- Job: carry the petrol tank in the pod of a small unmanned aeroplane.
- Datum: x from the centreline, y aft from the front frame's rear face.
- It spans two plywood frames, 6 thick, whose facing sides are at y = 0 and 184. Each has two slots 24.2 wide and 4.3 high at x = ±25.
- Tank: 100 wide, 165 long, 96 high, its middle at y = 90. Full, it weighs 1.26 kg.
- Two hook-and-loop straps, 20 wide, go round tank and floor at y = 50 and 130.
- The hull leaves about 75 to each side at this height.
- Worst load: a hard landing at 8.6 g, or 106 N, spread under the tank. The wheels' design loads are 1,260 N together, on an aeroplane of 14.9 kg.
- Petrol will be spilt on it.
- 20 a year.

A flat tray with slots is a laser job, and 4 mm birch plywood, varnished against petrol, is light and stiff enough. It is 124 mm wide, so 12 mm stands out on each side of the tank for the straps. Each strap passes through two slots of 4 × 22 mm, close against the tank's sides, so the tank can't slide across.

The middle carries little, so a window of 56 × 120 mm with 20 mm corners takes out about 17 g. Beside it, some 30 mm of wood is left on each side after the strap slots. Over the 184 mm span, 106 N gives 106 × 184 / 8 = 2,440 N·mm on 160 mm³, about 15 MPa. The face grain must therefore run fore and aft: along it birch plywood bears some 60 MPa, but across it a three-ply sheet this thin bears only about 10.

Two tabs at each end, 24 mm wide and 6 mm long, fill the frames' slots and are glued there.

CAD program (build123d, mm):

```python
"""Tank floor."""

from build123d import *

FRAME_T = 6
TRAY_T = 4
WING_FRAME_Y = -3
TAB_W = 24
FLOOR_TABS = (-25, 25)
BOW_Y = 210
CROSS_MEMBER = (100, 40, 58)
TANK, TANK_Y, TANK_STRAPS = (100, 165, 96), 90, (50, 130)
BAND_W = 20
BAND_T = 1.2
GEAR_FRAME_Y = (BOW_Y - (CROSS_MEMBER[1] + FRAME_T) / 2, BOW_Y + (CROSS_MEMBER[1] + FRAME_T) / 2)
CUT = Mode.SUBTRACT


def plate(sketch, thickness):
    """A flat piece, centred on its own XY plane."""
    with BuildPart() as flat:
        extrude(sketch, thickness / 2, both=True)
    return flat.part


def tray_outline(edge, tabs, *stations):
    """A tray between two frames, with its left edge through the given points and tabs into the frames at the stations."""
    with BuildSketch() as outline:
        with BuildLine():
            Spline(*edge)
            Spline(*((-x, y) for x, y in edge))
            for x, y in (edge[0], edge[-1]):
                Line((x, y), (-x, y))
        make_face()
        with Locations(*((x, y) for x in tabs for y in stations)):
            Rectangle(TAB_W, 2 * FRAME_T)
    return outline.sketch


def band_slots(width):
    return [(s * (width + BAND_T) / 2, 0) for s in (1, -1)]


front, rear, half = WING_FRAME_Y + FRAME_T / 2, GEAR_FRAME_Y[0] - FRAME_T / 2, TANK[0] / 2 + 12
outline = tray_outline([(half, front), (half, rear)], FLOOR_TABS, front, rear)
with BuildSketch() as face:
    add(outline)
    with Locations(*((0, y) for y in TANK_STRAPS)):
        with Locations(*band_slots(TANK[0])):
            Rectangle(4, BAND_W + 2, mode=CUT)
    with Locations((0, TANK_Y)):
        RectangleRounded(56, 120, 20, mode=CUT)

result = plate(face.sketch, TRAY_T)
```
